- **Purpose:** guide and seal a hand-turned vacuum valve's shaft, and stop its knob at both ends of a quarter turn.
- **Datum:** the housing's outside flat, 32 mm wide, on the shaft axis.
- **Housing:** 13 mm bore through a 15 mm wall. A recess at its mouth, 15.3 mm across and 2.1 mm deep, holds a 13 × 1.5 mm O-ring. Two M3 holes, tapped 6 mm deep, lie 11.03 mm from the axis, at 1:30 and 7:30 seen from the knob.
- **Shaft:** stainless, 7.97 mm, fitted from outside. Its 1.5 mm O-ring lies in a 5.65 mm groove, 0.7 mm inside the datum.
- **Crank:** outer face 28.7 mm inside.
- **Knob:** underside 7.15 mm outside. Its 3 mm stop pin, 9 mm from the axis, reaches down to 3.15 mm outside. Seen from the knob, it travels anticlockwise from 6 o'clock (shut) to 3 o'clock.
- **Loads:** 219 N across the shaft, 41.5 mm inside; 1 N m on the stop.
- **Conditions:** 10⁻⁶ mbar inside, air outside; 100 °C bake.
- **Yearly need:** 60.

The side load acts well inside the housing, so the sleeve runs 28.55 mm inward, to 0.15 mm from the crank. That leaves an overhang of 41.5 − 28.55 ≈ 13 mm; a sleeve ending at the 15 mm wall would leave 26.5 mm.

I turn it from phosphor bronze, because a stainless shaft would gall in a stainless bore. The 8 mm bore squeezes the shaft's ring by about a fifth, and its mouth opens to 8.8 mm so that the ring enters uncut. The 12.97 mm sleeve seals on the housing's ring, and the flange closes that ring's recess.

The flange is 30 mm across, to sit on the 32 mm flat, and 7 mm thick, which leaves the knob 0.15 mm of clearance. Two M3 screws hold it, with heads sunk 1 mm to clear the knob.

A milled arc groove, 3.6 mm wide and 4.5 mm deep, stops the pin after 90°.

CAD program (FreeCAD, mm):

```python
"""Gland. The arc groove ends the knob's quarter turn."""

import math

import FreeCAD as App
import Part
from FreeCAD import Vector

RUN = 0.03
END_PLAY = 0.15
CLEAR = {1.6: 2.1, 3: 3.4, 4: 4.5, 6: 7}  # clearance holes, by screw size
HEAD_ROOM = {3: 6, 4: 7.5, 6: 10.8}
FLAT = 63
SLEEVE_D = 13
PIN_D = 3
GUIDE_D = 8
FLAP_R = 24
QUARTER = 90
CRANK_T = 8
ECCENTRIC_T = 1.3
CHEEK_T = 1
GLAND_D, GLAND_T, GLAND_GRIP, GLAND_SCREWS = 30, 7, 3, [(7.8, 7.8), (-7.8, -7.8)]
STOP_R = 9
STOP_W = 3.6
STOP_DEPTH = 4.5
CRANK_X = FLAP_R + CHEEK_T + ECCENTRIC_T
GLAND_L = FLAT - CRANK_X - CRANK_T - END_PLAY
MOUTH_D = 8.8
MOUTH_L = 0.7
GLAND_SLEEVE = [(SLEEVE_D - 0.8, -GLAND_L), (SLEEVE_D - RUN, 1 - GLAND_L), (SLEEVE_D - RUN, 0), (GLAND_D, 0), (GLAND_D, GLAND_T)]


def turned(*corners):
    points = [Vector(d / 2, 0, z) for d, z in corners]
    profile = Part.Face(Part.makePolygon(points + points[:1]))
    return profile.revolve(Vector(0, 0, 0), Vector(0, 0, 1), 360)


def polar(r, angle):
    a = math.radians(angle)
    return Vector(r * math.cos(a), r * math.sin(a), 0)


def arc_slot(r, width, start, end):
    inner, outer, middle = r - width / 2, r + width / 2, (start + end) / 2
    start_tip = polar(r, start) + polar(width / 2, start - 90)
    end_tip = polar(r, end) + polar(width / 2, end + 90)
    arcs = [
        Part.Arc(polar(outer, start), polar(outer, middle), polar(outer, end)),
        Part.Arc(polar(outer, end), end_tip, polar(inner, end)),
        Part.Arc(polar(inner, end), polar(inner, middle), polar(inner, start)),
        Part.Arc(polar(inner, start), start_tip, polar(outer, start)),
    ]
    return Part.Face(Part.Wire([arc.toShape() for arc in arcs]))


short = math.degrees((STOP_W - PIN_D) / 2 / STOP_R)
gland = turned((GUIDE_D, -GLAND_L), *GLAND_SLEEVE, (MOUTH_D, GLAND_T), (GUIDE_D, GLAND_T - MOUTH_L))

for x, y in GLAND_SCREWS:
    gland = gland.cut(Part.makeCylinder(CLEAR[3] / 2, GLAND_T, Vector(x, y, 0)))
    gland = gland.cut(Part.makeCylinder(HEAD_ROOM[3] / 2, GLAND_T - GLAND_GRIP, Vector(x, y, GLAND_GRIP)))

groove = arc_slot(STOP_R, STOP_W, short - QUARTER, -short).extrude(Vector(0, 0, STOP_DEPTH))
groove.translate(Vector(0, 0, GLAND_T - STOP_DEPTH))
gland = gland.cut(groove)

result = gland
Part.show(result)
```
